Needed: the part that ties one end of a 25 mm toothed belt to a carriage slide, lets it be drawn taut, and strikes the end buffer. 160 a year.

Datum: y = 0 at this part's seat on the slide, x from the belt's middle, z from the belt's back.

- Seat: a 4 mm shim, 45 wide, z 16.7 to 29.7. Behind it the slide has two M6 threads at x ±12, z 23.2.
- The belt's end lies teeth down in a jaw under this part, y 130 to 180. The jaw has M4 threads at x ±17.7, y 140 and 170.
- Pull: up to about 2,000 N along the belt.
- The rubber buffer, 45 × 18 and centred at z 9.7, is met at y = 190. Each clamp takes about 4.5 J.
- Dry indoor air; edges are touched by hand.

The pull runs about 24 mm below the slide's threads, so the part is an L: a flat bar on the belt's back, with a lug standing up at the slide. Two M6 screws through the lug draw the belt taut until the lug seats on its shim.

Bending is worst across the lug's two 6.6 mm holes. There 2,000 N × 24 mm = 48 N m acts on a section 31.8 mm wide and 12 mm thick (763 mm³), which gives 63 MPa. That is well inside what 6061-T6 bears, so bar and lug are both 12 mm thick.

The bar is 45 mm wide, like the shim, and 190 mm long to reach the buffer. Four countersunk M4 screws near its end squeeze the belt into the jaw. The nose's top edge has a 3 mm radius so that it doesn't cut the rubber. Milling from flat bar suits 160 a year.

All other outer edges have a 0.5 mm chamfer, as hands touch them. The M4 screws' countersinks, 9.56 mm wide, end 0.02 mm from the bar's sides and would leave feather edges there; the chamfer cuts these away too.

The part in CadQuery (millimetres):

```python
"""Belt clamp. Here the belt's back, the brief's z = 0, lies at z = 100.35."""

import cadquery as cq

CELL = 45  # grid of the slotted profiles
AXIS_Z = 1.5 * CELL
BELT_T = 1.6
PULLEY_R = 31.25
CLAMP_W, CLAMP_L, CLAMP_T, LUG_L, LUG_TOP, LUG_SCREW, CLAMP_NOSE = 45, 190, 12, 12, 130, (12, 123.5), 3
CLAMP_Z = AXIS_Z + PULLEY_R + BELT_T  # the belt's back
CLAMP_EDGE = 0.5  # chamfer on the outer edges, for hands; it also cuts away the countersinks' feather edges
JAW_Y = 155
JAW_SCREW = (17.7, 15)
CLEAR = {4: 4.5, 6: 6.6}
SUNK_HEAD, SUNK_BELOW = 2.24, 0.3  # ISO 10642 head a diameter; head under the face
BOTH = (-1, 1)


def make_belt_clamp():
    """Lies on the belt's back; the screws through its lug draw the belt taut, until the lug sits on its shim. Its nose meets the buffer."""
    top = CLAMP_Z + CLAMP_T
    clamp = (
        cq.Workplane("YZ")
        .polyline([(0, CLAMP_Z), (CLAMP_L, CLAMP_Z), (CLAMP_L, top), (LUG_L, top), (LUG_L, LUG_TOP), (0, LUG_TOP)])
        .close()
        .extrude(CLAMP_W / 2, both=True)
    )
    clamp = clamp.faces(">Y").edges(">Z").fillet(CLAMP_NOSE)
    clamp = clamp.edges("<X or >X or <Z or >Z").chamfer(CLAMP_EDGE)
    clamp = (
        clamp.copyWorkplane(cq.Workplane("XY", origin=(0, JAW_Y, top)))
        .rarray(2 * JAW_SCREW[0], 2 * JAW_SCREW[1], 2, 2)
        .cskHole(CLEAR[4], round(SUNK_HEAD * 4 + 2 * SUNK_BELOW, 2), 90)
    )
    return (
        clamp.copyWorkplane(cq.Workplane("XZ"))
        .pushPoints([(s * LUG_SCREW[0], LUG_SCREW[1]) for s in BOTH])
        .hole(CLEAR[6])
    )


result = make_belt_clamp()
```
